The scanner mast on a guide robot's head must stand on the tower's two uprights, not on the plastic shell around them. Datum: midway between the upright tops; x left, y rear, z up.

The uprights are 30 mm square, centred at x ±200, y 0, each with an M8 thread in its top. The mast rests on four 10 mm spacers whose lower ends are at z 131, at x ±64, y −26 and +60, with M5 screws from above. Two leads come down at x 0, y 2 and 34, through 24 mm holes in the shell, and the aerial's lead at x −56, y −58. The shell's underside is at z 140 in the middle. The back panel stands at y 78; a hand reaches in through its hatch, from z 16 to 100.

A stop button's body, 22 mm in diameter, reaches in from the left to x 195 at y −16, z 35, and its lead to x 171.

The mast weighs 2.2 kg; allow for a 100 N shove at z 227. 60 a year.

Legs rising straight from the uprights would run through the stop button, so they lean inward: from x 176 at the feet to x 82 at the crown. The button and its lead stay free, and the crown is just wide enough for the mast's screws.

The bridge is one strip of 3 mm S235, 110 mm deep, laser-cut, folded and powder-coated. A sideways shove puts 50 N on each leg; over 128 mm of height that is 6.4 N m at most, or 39 MPa in a 110 × 3 mm section; a fore-and-aft shove is to be tested.

The feet have 9 mm holes for one M8 screw in each upright. The crown's upper face lies at z 131, under the spacers, about 9 mm below the shell at the middle. The M5 screws come from above and a loose nut beneath could only be held blind, through the hatch, so clinch nuts are pressed into the crown. A 70 mm hole in it passes the two middle leads with their plugs; the aerial's lead comes down 20 mm in front of the strip.

The part in CadQuery (millimetres):

```python
"""Roof bridge. Carries the roof scanner on the uprights, free of the shell.

z = 0 is the top of the uprights, and y = 0 lies 202 mm behind their centres.
"""

import math
import cadquery as cq

THIN = 2
THICK = 3
CLEAR = {3: 3.4, 4: 4.5, 5: 5.5, 6: 6.6, 8: 9}
CLINCH = {4: 5.4, 5: 6.4, 6: 8.7}  # holes for self-clinching nuts


def pair(x, y):
    return [(x, y), (-x, y)]


PROFILE = 30
TOWER_BACK = -185
ROOF_Z = 1195
UPRIGHT_X, UPRIGHT_Y, UPRIGHT_TOP = 200, TOWER_BACK - THIN - PROFILE / 2, 1050
MAST_Y = -186
ROOF_PLATE_Z = ROOF_Z + 1
SPACER_L = 15
ROOF_BOLTS = [*pair(64, -228), *pair(64, -142)]


def top(z):
    return cq.Workplane("XY", origin=(0, 0, z))


def bends(*levels):
    """Picks the sharp bend edges at the given heights, leaving out the ends of the feet."""
    return lambda e: abs(e.Center().x) < foot - 1 and any(abs(e.Center().z - z) < 0.01 for z in levels)


BRIDGE_RISE = ROOF_PLATE_Z - SPACER_L - THICK - UPRIGHT_TOP

foot, knee, crown, height = UPRIGHT_X + PROFILE / 2, UPRIGHT_X - 24, 82, BRIDGE_RISE
front, back = ROOF_BOLTS[0][1] - 12, ROOF_BOLTS[2][1] + 12

# the upper side's corners lie further out by this much
shift = THICK * math.tan(math.atan2(height, knee - crown) / 2)
lower = [(-foot, 0), (-knee, 0), (-crown, height), (crown, height), (knee, 0), (foot, 0)]
upper = [
    (foot, THICK),
    (knee + shift, THICK),
    (crown + shift, height + THICK),
    (-crown - shift, height + THICK),
    (-knee - shift, THICK),
    (-foot, THICK),
]

bridge = (
    cq.Workplane("XZ", origin=(0, back, 0))
    .polyline(lower + upper)
    .close()
    .extrude(back - front)
)

# inside radius of one thickness, outside radius of two
bridge = bridge.edges("|Y").filter(bends(THICK, height)).fillet(THICK)
bridge = bridge.edges("|Y").filter(bends(0, height + THICK)).fillet(2 * THICK)

bridge = (
    bridge
    .copyWorkplane(top(THICK))
    .pushPoints(pair(UPRIGHT_X, UPRIGHT_Y))
    .hole(CLEAR[8], THICK)
    .copyWorkplane(top(height + THICK))
    .pushPoints(ROOF_BOLTS)
    .hole(CLINCH[5], THICK)
    .copyWorkplane(top(height + THICK))
    .pushPoints([(0, MAST_Y)])
    .hole(70, THICK)
)

result = bridge
```
